- Carries 36 sprung control contacts, 250 V, that wipe strips on top of a draw-out breaker, connected and in test, 32 mm further forward.
- Datum: frame's middle (x), front edge (y, rearward), mounting surface (z); mm.
- Contacts: y 82, pitch 4.2, 16 about x 34, 16 about x 102, 4 about x −127.2. Each springs rearward and presses on its strip at y 98. Barbs 1.68×0.4. Thrust about 1.5 N each, upward, to be tested.
- Terminal blocks: on z 436, y 58–99; 2.9 pegs at y 65, ±29.4 from the long blocks' middles, ±4.2 from the short one's.
- Strips: 2.2 wide, top z 427.6, y 94–134 when connected. No finger may reach them while live.
- Breaker passes below: its front cover at z 429, which ends at y 68 connected and y 36 in test; behind it z 420.5, but z 423.5 on the 2.6 wide plinth under each strip; at x ±137–140 z 422, but z 431 at the hand-holds, from y 137 when connected.
- Cross member: underside z 458, from y 100.5.
- Side plates: x ±157.5; 2.9 screw (y 67, z 441), 2.8 peg (y 67, z 425).
- 3,000 a year.

Thirty-six live ways at 4.2 mm pitch need an insulator that grips small metal barbs for years. Glass-filled nylon, V0, does that, and injection moulding forms all slots and barriers at once.

- **Cover:** the strips lie at y 94–134 connected and y 62–102 in test. A 3 mm roof from y 57 to 138.5 covers both. A lip at its front edge comes down to z 429.6, 0.6 mm above the connected breaker, and keeps fingers out. In test the breaker's cover has moved out from under it, and the gap beside the rows is 429.6 − 420.5 = 9.1 mm. The jointed test finger is 12 mm thick but tapers at 37° to a tip of 2 mm radius, so it can enter that by 2 + (4.55 − 2 / cos 18.5°) / tan 18.5° = 9 mm. The strips start 5 mm behind the lip's front, and the barriers shroud their sides only from y 69. So a finger can reach the end strips in test, and this need is missed. Past the lip's ends, over the side sheets, the gap is wider still: 433 − 422 = 11 mm. Longer barriers would hit the connected cover, so the breaker must shut both gaps. Seen as connected, its deck must rise to z 429 at x −117 to −1, y 70–94, and its side sheets to z 431 from y 72 to the hand-holds. That leaves 0.6 mm under the lip and 2 mm under the roof. Lip and barriers stay within x ±136.4, inside the breaker's side sheets.
- **Barriers** 1.2 mm thick stand between the ways and reach 3.1 mm below the strips' faces. They leave (4.2 − 1.2 − 2.2) / 2 = 0.4 mm beside each strip.
- **Contacts:** slots 1.6 mm wide are 0.08 mm narrower than the barbs, which bite.
- **Thrust:** 36 × 1.5 N = 54 N would bow a 3 mm floor over 315 mm. Upright ribs pass it to the cross member.
- **Ends:** a screw and a peg, 16 mm apart, keep each end wall from turning.

The part in CadQuery (millimetres):

```python
"""Terminal carrier."""

import math
import cadquery as cq


def spot(centre, radius, angle):
    """The point at that radius and angle from the centre."""
    return centre[0] + radius * math.cos(math.radians(angle)), centre[1] + radius * math.sin(math.radians(angle))


SIDES = (1, -1)
DRAFT = 0.5
FRAME_X = 160
FRAME_T = 2.5
WALL_X = FRAME_X - FRAME_T
FRAME_FRONT_Z = 458
WAY_PITCH, BAY_PITCH = 4.2, 68
TERMINAL_BLOCKS = [(BAY_PITCH / 2, 16), (1.5 * BAY_PITCH, 16), (-1.5 * BAY_PITCH - 6 * WAY_PITCH, 4)]  # middle, ways
WAY_X = [x + (k - (ways - 1) / 2) * WAY_PITCH for x, ways in TERMINAL_BLOCKS for k in range(ways)]
TERMINAL_Z = 436
TERMINAL_PIN_Y = 82
TERMINAL_PEG_Y = 65
END_CAP_SCREW = (67, 441)
END_CAP_PEG = spot(END_CAP_SCREW, 16, -90)
END_CAP_PEG_D = 3
PLUG_DECK = 423.5
WIPER_T = 0.4
TANG_SLOT = 1.6
BARRIER_T, BARRIER_Y = 1.2, (69, 138)  # between the ways
BARRIER_X = sorted({round(x + (k - ways / 2) * WAY_PITCH, 1) for x, ways in TERMINAL_BLOCKS for k in range(ways + 1)})
HOUSING_X = 137
SHOULDER_Z = (27, 429)


def rects(width, height, *centres):
    return cq.Sketch().push(centres).rect(width, height)


def prism(start, end, sketch, draft):
    """The sketch extruded along z from start to end, shrinking toward the end."""
    solid = cq.Workplane("XY").placeSketch(sketch).extrude(abs(end - start), taper=draft)
    if end < start:
        solid = solid.mirror("XY")
    return solid.translate((0, 0, start))


def block_pegs(middle, ways):
    return [(middle + s * (ways / 2 - 1) * WAY_PITCH, TERMINAL_PEG_Y) for s in SIDES]


floor, roof = TERMINAL_Z - 3, HOUSING_X - 0.6
spare = [x for bay in (-1.5, -0.5) for k in range(16) if (x := bay * BAY_PITCH + (k - 8) * WAY_PITCH) > -117]

carrier = (
    cq.Workplane("XY", origin=(0, 57, floor))
    .box(2 * WALL_X, 43, TERMINAL_Z - floor, centered=(True, False, False))
    .union(
        cq.Workplane("XY", origin=(0, 99, floor))
        .box(2 * roof, BARRIER_Y[1] + 0.5 - 99, TERMINAL_Z - floor, centered=(True, False, False))
    )
)

# shroud the wipers
barrier = cq.Sketch().rect(BARRIER_T, BARRIER_Y[1] - BARRIER_Y[0]).vertices().fillet(0.5)
barriers = cq.Sketch().push([(x, sum(BARRIER_Y) / 2) for x in BARRIER_X]).face(barrier).clean()
carrier = carrier.union(prism(floor, PLUG_DECK + 1, barriers, DRAFT))

# keeps fingers off the strips when connected
carrier = carrier.union(prism(floor, SHOULDER_Z[1] + 0.6, rects(2 * roof, 3, (0, 58.5)), 1))

# take the wipers' thrust to the cross member
for x, ways in TERMINAL_BLOCKS:
    carrier = carrier.union(prism(TERMINAL_Z, FRAME_FRONT_Z, rects(ways * WAY_PITCH - 4, 3, (x, 103)), DRAFT))

for start, end in ((TERMINAL_Z, FRAME_FRONT_Z - 0.2), (floor, 403)):
    carrier = carrier.union(prism(start, end, rects(4.4, 43, *[(s * (WALL_X - 2.2), 78.5) for s in SIDES]), DRAFT))
carrier = carrier.union(prism(TERMINAL_Z, 456, rects(3, 41, *[(s * 138, 78.5) for s in SIDES]), DRAFT))
carrier = carrier.union(prism(TERMINAL_Z, 445, rects(117.5, 2.5, (-59.25, 62.25)), 1))

# guides of the spare bays
carrier = carrier.union(prism(TERMINAL_Z, 444.5, rects(1.8, 30, *[(x, 73) for x in spare]), 1))

# tang slots and peg holes
tangs = [(x, TERMINAL_PIN_Y) for x in WAY_X]
pegs = [peg for block in TERMINAL_BLOCKS for peg in block_pegs(*block)]
plate = cq.Workplane("XY", origin=(0, 0, floor))
depth = TERMINAL_Z - floor
carrier = (
    carrier
    .cut(plate.pushPoints(tangs).rect(TANG_SLOT, WIPER_T).extrude(depth))
    .cut(plate.pushPoints(tangs).rect(1, 1.4).extrude(depth))  # the cross stiffens the core pin
    .cut(plate.pushPoints(pegs).circle(3 / 2).extrude(depth))
)

for side in SIDES:
    carrier = carrier.cut(
        cq.Workplane("YZ", origin=(side * WALL_X, 0, 0))
        .moveTo(*END_CAP_SCREW).circle(2.3 / 2)
        .moveTo(*END_CAP_PEG).circle(END_CAP_PEG_D / 2)
        .extrude(-side * 5)
    )

result = carrier
```
